The impeller of a small waterjet runs in a plastic pump housing, and sand in the water would soon cut the plastic away. A replaceable lining is needed.

- Housing: ABS, bore 54 mm, 28 mm deep, open aft.
- Water passages just ahead and just behind: 50.6 mm.
- Impeller: stainless, 50 mm across, 14,000 rpm.
- The stator closes the housing's aft end. A key on it, 7.5 mm wide at most, reaches 2.2 mm forward into the lining's room.
- The plastic relaxes over the years; the lining must not start to turn with the impeller.
- Sea water with sand, 200 a year.

The blade tips pass at π x 0.05 x 233 = 37 m/s, so sand in the gap cuts hard. The ring is 316, which stands the sea and wears far more slowly than the ABS behind it.

Its bore is 50.6 mm, flush with the passages at both ends, and leaves 0.3 mm round the impeller. The wall is then only 1.7 mm. Turning and boring it in one chucking from hollow bar keeps that wall even.

The outside is 54.08 mm, a press fit of 0.08 mm in the housing, with 0.5 mm chamfers to start it. A press fit in plastic eases with time, so it isn't trusted alone: a slot 8 mm wide and 2.5 mm deep in the aft end takes the stator's key. It has 0.3 mm to spare in depth, so the key never holds the stator off its seat.

The part in FreeCAD (millimetres):

```python
"""Wear ring."""

import FreeCAD as App
import Part
from FreeCAD import Vector

PUMP_BORE = 50.6
WEAR_RING_D = 54
WEAR_RING_L = 28
WEAR_RING_PRESS = 0.08
RING_KEY_W = 8
RING_KEY_DEPTH = 2.5

ring = Part.makeCylinder((WEAR_RING_D + WEAR_RING_PRESS) / 2, WEAR_RING_L)
ring = ring.makeChamfer(0.5, [e for e in ring.Edges if isinstance(e.Curve, Part.Circle)])
ring = ring.cut(Part.makeCylinder(PUMP_BORE / 2, WEAR_RING_L + 2, Vector(0, 0, -1)))
key = Part.makeBox(
    RING_KEY_W, 8, RING_KEY_DEPTH,
    Vector(-RING_KEY_W / 2, PUMP_BORE / 2 - 4, WEAR_RING_L - RING_KEY_DEPTH),
)
ring = ring.cut(key)  # the stator's key keeps it from turning when the housing has eased

result = ring
Part.show(result)
```
